- House a motor's 230 V terminals to IP55 in halls that are hosed down. 3,000 a year.
- Datum: centre of the frame's pad; (toward the fan, up), mm.
- Pad: 58 x 57.6, M4 threads at (±24, −5) and (±24, 15). Within a 4 mm wall the pad is open for the leads, but for a boss of 5 mm radius round each thread. The 1 mm rubber gasket, open over 48.6 x 49.6, must be squeezed to 0.8.
- Terminal board: 39 x 26, centred at (0, 3), M3 screws at (±7, 3). Its studs end 25 above its base. Leads rise past both long edges.
- Lid: 64 x 60, M4 screws at (±26, ±24).
- Supply: M16x1.5 gland from below, thread 5 long, with an M4 earth screw nearby. A spare M12x1.5 entry faces the fan.
- The fan cover's edge is at 33 toward the fan and stands 4 above the pad.
- The earth must reach the frame through this part.

- **Die-cast A380:** one casting gives thin walls, posts and bosses, and conducts the earth. Walls start at 2.5 mm and have draft.
- **Feet:** four pads 0.8 mm high stand on the frame inside the gasket. They set its squeeze and, left unpainted, carry the earth.
- **Depth:** 31 mm outside with a 3 mm floor, so the stud tips end 3 mm below the rim.
- **Entries:** bosses 2.5 mm proud give about 5 mm of thread; the bare wall would give an M16x1.5 gland under two turns. They stop 7 mm above the floor's underside, which clears the fan cover by 3.8 mm.
- **Earth ledge:** beside the gland, its top 12 mm above the floor's underside, deep enough for a blind M4 thread that does not pierce the floor.
- **Board screws:** bosses reach 4 mm below the floor, for 7 mm of M3 thread.
- **Floor windows:** one beyond each long edge of the board, for the leads.
- **Corner posts:** they run the full depth and take the lid's M4 threads.

The model, in CadQuery:

```python
"""Terminal box: X toward the fan, Y up, Z away from the motor; z = 0 is the floor's underside, 0.8 above the pad."""

from math import atan, degrees, radians, tan
import cadquery as cq

GASKET = 0.8
SHORT_TAP = (3.3, 10, 4, 8.5)
LONG_TAP = (3.3, 12, 4, 10)
BOX = (64, 60)
BOX_HEIGHT = 31
BOX_WALL = 2.5
BOX_FLOOR = 3
PAD_BOSS = 5
BOX_SCREW_U = 24
BOX_SCREWS = [(u, v) for u in (-BOX_SCREW_U, BOX_SCREW_U) for v in (-5, 15)]
LID_SCREWS = [(u, v) for u in (-26, 26) for v in (-24, 24)]
ENTRY_HEIGHT, ENTRY_BOSS, ENTRY_THREADS = 19, 2.5, (16, 12)
BOARD_AT = (0, 3)
STUD_PITCH = 14
BOARD_SCREWS = [(-STUD_PITCH / 2, 0), (STUD_PITCH / 2, 0)]
WINDOWS = [(-22, -11), (16.5, 24.5)]  # for the leads, across the floor
EARTH_AT = (-24.5, -15.5)
EARTH_HEIGHT = 12


def outline(points, radius):
    """A closed outline with rounded corners."""
    return cq.Sketch().polygon([*points, points[0]]).vertices().fillet(radius)


def rounded(width, height, radius, places=((0, 0),)):
    """Rectangles with rounded corners, centred on the places."""
    return cq.Sketch().push(list(places)).rect(width, height).reset().vertices().fillet(radius).reset()


def drilled(core, depth, thread, thread_depth):
    """What a 140 degree drill, and a tap after it, take out below z = 0."""
    profile = [(0, 0), (thread / 2, 0), (thread / 2, -thread_depth), (core / 2, -thread_depth), (core / 2, -depth), (0, -depth - core / 2 * tan(radians(20)))]
    return cq.Workplane("XZ").polyline(profile).close().revolve(360, (0, 0, 0), (0, 1, 0))


def box_outline(y0, y1, z0, z1):
    return [(y0, z0), (y1, z0), (y1, z1), (y0, z1)]


def entry_places():
    """The gland's seat under the box, and the blanking plug's behind it."""
    return [
        cq.Workplane("XZ", origin=(0, -BOX[1] / 2 - ENTRY_BOSS, ENTRY_HEIGHT)),
        cq.Workplane("YZ", origin=(BOX[0] / 2 + ENTRY_BOSS, 0, ENTRY_HEIGHT)),
    ]


def box_inside(wall=BOX_WALL):
    """The box's mouth: its corners hold the lid's screws."""
    u, v = BOX[0] / 2 - wall, BOX[1] / 2 - wall
    corner = [(u, v - 7), (u - 7, v - 7), (u - 7, v)]
    half = corner + [(-x, y) for x, y in corner[::-1]]
    return outline(half + [(-x, -y) for x, y in half], 2.5)


def box_casting():
    rim = (0, 0, BOX_HEIGHT)
    body = cq.Workplane("XY", origin=rim).placeSketch(rounded(*BOX, 4)).extrude(-BOX_HEIGHT, taper=1)
    # bosses for the cable entries, with stock for facing
    bosses = (
        cq.Workplane("XY", origin=rim)
        .placeSketch(
            rounded(22, 2 * ENTRY_BOSS + 1.4, 1.5, [(0, -BOX[1] / 2)]),
            rounded(2 * ENTRY_BOSS + 1.4, 18, 1.5, [(BOX[0] / 2, 0)]),
        )
        .extrude(-24, taper=1)
    )
    inside = cq.Workplane("XY", origin=rim).placeSketch(box_inside()).extrude(BOX_FLOOR - BOX_HEIGHT, taper=1.5)
    # ledge for the earth screw
    ledge = (
        cq.Workplane("XY", origin=(EARTH_AT[0] - 0.5, EARTH_AT[1] - 1, EARTH_HEIGHT))
        .placeSketch(rounded(10, 11, 1.5))
        .extrude(1 - EARTH_HEIGHT, taper=-1.5)
    )
    studs = (
        cq.Workplane("XY", origin=(*BOARD_AT, 0))
        .pushPoints(BOARD_SCREWS)
        .circle(3.5)
        .extrude(-4, taper=degrees(atan((3.5 - 3.2) / 4)))
    )
    # bare feet within the gasket stand on the frame: they set its squeeze and carry the earth
    feet = (
        rounded(PAD_BOSS, 2 * PAD_BOSS, 0.8, [(u * (1 - PAD_BOSS / 2 / BOX_SCREW_U), v) for u, v in BOX_SCREWS])
        .push(BOX_SCREWS)
        .circle(2.4, mode="s")
        .reset()
    )
    feet = cq.Workplane("XY").placeSketch(feet).extrude(-GASKET)
    # windows for the leads
    windows = (
        cq.Workplane("XY", origin=(0, 0, BOX_FLOOR))
        .placeSketch(*[outline(box_outline(-17, 17, low, high), 2) for low, high in WINDOWS])
        .extrude(-BOX_FLOOR, taper=3)
    )
    screw_holes = (
        cq.Workplane("XY", origin=(0, 0, BOX_FLOOR))
        .pushPoints(BOX_SCREWS)
        .circle(2.4)
        .extrude(-BOX_FLOOR, taper=3)
    )
    return (
        body.union(bosses)
        .cut(inside)
        .union(ledge)
        .union(studs)
        .union(feet)
        .cut(windows)
        .cut(screw_holes)
    )


box = box_casting()
for u, v in LID_SCREWS:
    box = box.cut(drilled(*LONG_TAP).translate((u, v, BOX_HEIGHT)))
box = box.cut(drilled(*SHORT_TAP).translate((*EARTH_AT, EARTH_HEIGHT)))
box = (
    box.copyWorkplane(cq.Workplane("XY", origin=(*BOARD_AT, BOX_FLOOR)))
    .pushPoints(BOARD_SCREWS)
    .hole(3)
)
for place, thread in zip(entry_places(), ENTRY_THREADS):
    box = box.copyWorkplane(place).circle(thread / 2).cutBlind(-7)
    box = box.copyWorkplane(place).circle(20).cutBlind(3)

result = box
```
